Power and signal leads have to cross over a swinging arm on each side of a lifting robot, right beside a carriage that moves up and down. Design the support that carries them, 2,000 a year.

Two spacers with M5 threads stand 200 apart along the robot. Take their top faces as height zero and the line through their axes as zero across. The carriage passes 17 inboard of that line, and a turning tyre 30 outboard. The arm below can rise to 1 under height zero, and a cover lies 27 above it. Beside the rear spacer the cover's fixing hangs lower: a steel tab 16 above height zero, and a screw through it, 12 outboard, whose tip comes down to 12 above height zero.

At each spacer a nylon clamp, 28 wide and 9 high, holds the leads down. It shares the spacer's screw, and its middle is 9 outboard. No lead may stray to either side, even if it works loose between the clamps. The leads weigh little.

Leads that must not stray need a wall on both sides, and the arm allows nothing below the spacers' tops. That gives an upright channel: 2 mm DC01, laser cut, with two bends.

It is 36 wide and 12 high outside, and lies from 9 inboard to 27 outboard. That leaves 8 to the carriage, 3 to the tyre and 4 under the cover's tab, whose screw ends between the walls, level with their tops. Inside it measures 32, so the 28 mm clamp has 2 on each side and just clears the bends' inside radius of 2. The length is 216, 8 past each spacer.

The 5.5 mm screw holes are only about 4 from the inboard wall, where bending would pull them oval, so they are drilled afterwards. Tumbling then takes off the burrs that could cut a lead's jacket, and the tray is powder coated.

CAD program (build123d, mm):

```python
"""Cable tray. x points outward from its pillars. It carries the leads over a rocker, with a wall between them and the carriage."""

from build123d import *

FRONT, REAR = -1, 1
ENDS = (FRONT, REAR)
CLEARANCE = {3: 3.4, 4: 4.5, 5: 5.5, 6: 6.6, 8: 9.0}
SHEET_T = 2
DUCT_Y = (246, 282)
DUCT_H = 12
DUCT_END = 8
DUCT_PILLAR_X, DUCT_PILLAR_Y = (-85, 115), 255


def folded(path, t):
    """The section of bent sheet in XZ about its middle line: square bends with an inside radius of one thickness."""
    points = [Vector(p) for p in path]
    ways = [(b - a).normalized() for a, b in zip(points, points[1:])]
    lefts = [Vector(-w.Y, w.X) for w in ways]
    shifts = [lefts[0], *(a + b for a, b in zip(lefts, lefts[1:])), lefts[-1]]
    with BuildSketch(Plane.XZ) as section:
        Polygon(*(p - s * t / 2 for p, s in zip(points, shifts)), *reversed([p + s * t / 2 for p, s in zip(points, shifts)]), align=None)
        for corner, before, after in zip(points[1:], ways, ways[1:]):
            for way, radius in ((1, t), (-1, 2 * t)):
                fillet(section.vertices().sort_by_distance(corner + (after - before) * way * t / 2)[0], radius)
    return section.sketch


DUCT_PATH = [(y - DUCT_PILLAR_Y + way * SHEET_T / 2, z) for y, way in zip(DUCT_Y, (1, -1)) for z in (DUCT_H, SHEET_T / 2)[::way]]
DUCT_SPAN = DUCT_PILLAR_X[1] - DUCT_PILLAR_X[0]
DUCT_BOLTS = [(0, e * DUCT_SPAN / 2) for e in ENDS]

with BuildPart() as tray:
    extrude(folded(DUCT_PATH, SHEET_T), DUCT_SPAN / 2 + DUCT_END, both=True)
    with Locations(DUCT_BOLTS):
        Hole(CLEARANCE[5] / 2)

result = tray.part
```
